- Keeps splashes at a robot's tool flange away from a circuit board behind it.
- It lies in a round recess in the flange's back, 59 mm across and 0.8 mm deep. The ring behind is flat, with a 46 mm opening in which the board sits.
- Water can come through the flange by four M6 holes, at 45° and every 90° from there, and one 6 mm hole at 0°, all on a 50 mm circle.
- Four M3 screws on a 55 mm circle, at 22.5° and every 90° from there, and a 3 mm dowel at 180° on the same circle pass the gasket.
- The flange comes off for service.
- Yearly need: 1,000.

The holes on the 50 mm circle reach from 22 to 28 mm from the centre, and the board's room ends at 23 mm. A plain ring would leave these holes partly open to the board. So the gasket is a whole disc that covers them.

It is closed-cell foam, 1.2 mm thick, squeezed by a third in the 0.8 mm recess. That is soft enough not to hold the flange off its metal seat. The diameter is 58.4 mm, 0.3 mm clear of the recess all round.

Screws and dowel get 4.4 mm holes. These break out through the edge, which does no harm: inside them 25.3 − 23 = 2.3 mm of squeezed foam still lies between screw and board. Flat foam with plain holes is cut on a steel-rule die in one stroke.

The model, in CadQuery:

```python
"""Flange gasket. A whole disc: it shuts the flange's through holes off from the tool board."""

import math
import cadquery as cq

FOAM = 1.2
FLANGE_SCREW_CIRCLE = 55
FLANGE_GASKET = 59


def polar(radius, angle):
    return radius * math.cos(math.radians(angle)), radius * math.sin(math.radians(angle))


def on_circle(diameter, angles):
    return [polar(diameter / 2, angle) for angle in angles]


def bolt_circle(diameter, count):
    """Evenly spaced holes that leave the x axis free for a dowel."""
    return on_circle(diameter, [(k + 0.5) * 360 / count for k in range(count)])


FLANGE_SCREWS = bolt_circle(FLANGE_SCREW_CIRCLE, 8)[::2]
RING_PIN = [(-FLANGE_SCREW_CIRCLE / 2, 0)]  # the dowel, which clocks the flange to the ring behind

gasket = (
    cq.Workplane("XY")
    .circle(FLANGE_GASKET / 2 - 0.3)
    .extrude(FOAM)
    .faces(">Z")
    .workplane(origin=(0, 0, 0))
    .pushPoints(FLANGE_SCREWS + RING_PIN)
    .hole(2 * 2.2)
)

result = gasket
```
